Background: small rollers press a robot's track to the ground between its end wheels. Each runs on the backs of the steel cleats, astride the chain.

From the roller's mid-plane:
- Two sealed ball bearings, 20 × 42 × 12 mm, with their outer faces 30 mm out, each kept by a 42 × 1.75 mm bore circlip.
- Two rubber rings, 90 mm outside, 50.4 mm hole, 20 mm wide, from 24.5 to 44.5 mm out.
- The chain is 19.6 mm wide and stands 17.7 mm above the cleats' backs. Its 1.6 mm tabs reach 24.5 mm out. Where the chain is joined, the cleat is bolted on: an M5 button head, 9.5 mm across and 2.75 mm high, stands on each tab, 15.9 mm out.
- No contact with chain, tabs or screw heads until the rings are flattened by 6 mm.
- Frame plates stand 58 mm out.

On a stone one roller may carry the whole robot, 1.7 kN. It works in mud and water, up to 80 °C. We need 36 a year.

Rings and bearings leave little metal between them, so this is one solid turned piece. Aluminium 6061 is light and, anodised, stands the mud. It expands more than a steel bearing, so the seats are bored 0.03 mm under 42 mm. At 80 °C they have outgrown the bearings by 0.029 mm: a full-size bearing is just held, but one at its lower limit, 0.011 mm smaller, is loose by 0.01 mm. So a press fit alone won't do: the bearings are pressed in with retaining compound, which holds them where the fit lets go. It is a medium-strength grade, so that a worn bearing can still be pulled, and it must be kept off the bearings' seals.

The chain decides the middle. A groove 22 mm wide goes down to 42.7 mm diameter: 45 − 17.7 − 6 = 21.3 mm radius. The bore there is 36 mm, which forms the bearings' shoulders and leaves a wall of 3.35 mm. That is enough: each ring pushes 10.5 mm outside its bearing's centre, so the moment is 850 N × 10.5 mm = 8.9 N m, and the stress 2.4 MPa.

The ring seats are 52 mm, a stretch of 3%, between the guide flanges and 58 mm lips. Under each seat 3.75 mm remain at the circlip groove. Both ends are alike.

The screw heads set the height of the guide flanges. At 74.8 mm across, these would clear the tabs by 6 mm, but the heads by only 45 − 37.4 − 1.6 − 2.75 = 3.25 mm. So they are turned down to 69 mm: that clears the heads by 6.15 mm, and the flanges still reach 7 mm down beside the chain.

The model, in build123d:

```python
"""Road roller."""

import math
from collections import namedtuple
from build123d import *

Chain = namedtuple("Chain", "pitch roller inner link plate height pin width")
TRACK_CHAIN = Chain(15.875, 10.16, 9.65, 13.3, 1.6, 14.7, 5.08, 19.6)  # ISO 606 10B-1, straight plates
CLEAT_SEAT = 10.3
TAB_SPAN = 49
CLEAT_HEAD = 2.9  # room over the tabs for the joining cleat's screw heads, which are 2.75 high
WHEEL_W = 98
ROLLER_D = 90
TYRE_FROM = TAB_SPAN / 2
TYRE_W = 20
TYRE_LIP = 3
ROLLER_SEAT = 52
ROLLER_GIVE = 6
WHEEL_GROOVE = 22
WHEEL_SPAN = 60
WHEEL_FIT = 0.03
WHEEL_BEARING, WHEEL_CLIP = (20, 42, 12), (44.5, 1.75, 1.85)  # sealed 6004 with C4 clearance, for its tight seat; groove, thickness and slot of DIN 472


def sin(a):
    return math.sin(math.radians(a))


def cos(a):
    return math.cos(math.radians(a))


def outline(*points):
    """A face through (x, y) corners; a third number rounds that corner, or chamfers it if negative."""
    spots, stops = [Vector(*p[:2]) for p in points], []
    for k, (p, here) in enumerate(zip(points, spots)):
        back, on = (spots[k - 1] - here).normalized(), (spots[(k + 1) % len(spots)] - here).normalized()
        size, half = p[2] if len(p) > 2 else 0, back.get_angle(on) / 2
        cut = size * cos(half) / sin(half) if size > 0 else -size
        crown = here + (back + on).normalized() * (size / sin(half) - size) if size > 0 else None
        stops.append((here + back * cut, crown, here + on * cut))
    edges = []
    for (start, crown, end), after in zip(stops, stops[1:] + stops[:1]):
        if (end - start).length > 1e-6:
            edges.append(Edge.make_line(start, end) if crown is None else Edge.make_three_point_arc(start, crown, end))
        if (after[0] - end).length > 1e-6:
            edges.append(Edge.make_line(end, after[0]))
    face = Face(Wire(edges))
    return face if face.normal_at().Z > 0 else -face


def section(*points):
    """Half the section of a turned piece from (diameter, z) corners, rounded or chamfered as in outline."""
    return Plane.XZ * outline(*[(p[0] / 2, *p[1:]) for p in points])


def bearing_seat(face):
    """The corners of a wheel's bore from its shoulder out to that face: the bearing is pressed in with retaining compound and kept by a circlip."""
    (_, bore, wide), (clip, _, slot), end = WHEEL_BEARING, WHEEL_CLIP, WHEEL_SPAN / 2
    seat, mouth, land = bore - WHEEL_FIT, bore + 2, end + slot + 3
    return [(bore - 6, end - wide), (seat, end - wide), (seat, end), (clip, end), (clip, end + slot), (seat, end + slot),
            (seat, land, -0.5), (mouth, land), (mouth, face, -0.5)]


def wheel_rim(d, seat, give):
    """The corners of a rim from its side inward: lip, tyre seat, guide flange, and the groove that straddles the chain."""
    lip, flange, floor = seat + 2 * TYRE_LIP, d - 2 * (TRACK_CHAIN.plate + CLEAT_HEAD + give), d - 2 * (CLEAT_SEAT + give) - TRACK_CHAIN.height
    return [(lip, WHEEL_W / 2, -1.5), (lip, TYRE_FROM + TYRE_W), (seat, TYRE_FROM + TYRE_W), (seat, TYRE_FROM), (flange, TYRE_FROM, -1),
            (flange, WHEEL_GROOVE / 2, -1), (floor, WHEEL_GROOVE / 2)]


def other_side(half):
    return [(p[0], -p[1], *p[2:]) for p in half[::-1]]


half = [*bearing_seat(WHEEL_W / 2), *wheel_rim(ROLLER_D, ROLLER_SEAT, ROLLER_GIVE)]
with BuildPart() as roller:
    revolve(section(*half, *other_side(half)), Axis.Z)

result = roller.part
```
